- Grip pad under the foot of a spinning toy: the foot must stand still on a hard indoor floor while the 300 g body turns on it.
- The foot's rim has a flat underside 0.9 mm above the floor, 14.2 to 16.5 mm from the axis. Inside it is a bore of 14.2 mm radius that runs up to 3.0 mm above the floor; above 3 mm the foot's wall closes in to 13.7 mm.
- Running takes about 3 mN m between pad and floor. The drive slips at about 20 mN m.
- It must stay on when the toy is lifted or dragged.
- 200,000 a year.

Friction has to beat the spin torque, so the contact belongs as far out as possible. I use a flat ring from 12.7 to 16.2 mm radius. With a friction of 0.5, 2.9 N × 0.5 × 14.5 mm gives 21 mN m: seven times what running takes, and about where the drive slips anyway. A full disc would have a smaller mean radius and use more material.

TPE grips hard floors and can be injection moulded like the rest of the toy.

To hold it without glue, an upstand rises inside the foot to 2.9 mm, 0.1 mm short of the step. Its outer radius is 14.45 mm in a bore of 14.2 mm, so the ring is squeezed by 0.5 mm on the diameter. The flange, 0.9 mm thick, lies under the rim and takes the weight. It ends 0.3 mm inside the rim's edge, where it is less likely to be peeled off in a drag.

CAD program (CadQuery, mm):

```python
"""Cone pad."""

import cadquery as cq

CONE_R = 16.5
PAD_T = 0.9

pad = (
    cq.Workplane("XZ")
    .polyline([(12.7, 0), (CONE_R - 0.3, 0), (CONE_R - 0.3, PAD_T), (14.45, PAD_T), (14.45, 2.9), (12.8, 2.9)])
    .close()
    .revolve(360, (0, 0, 0), (0, 1, 0))
)

result = pad
```
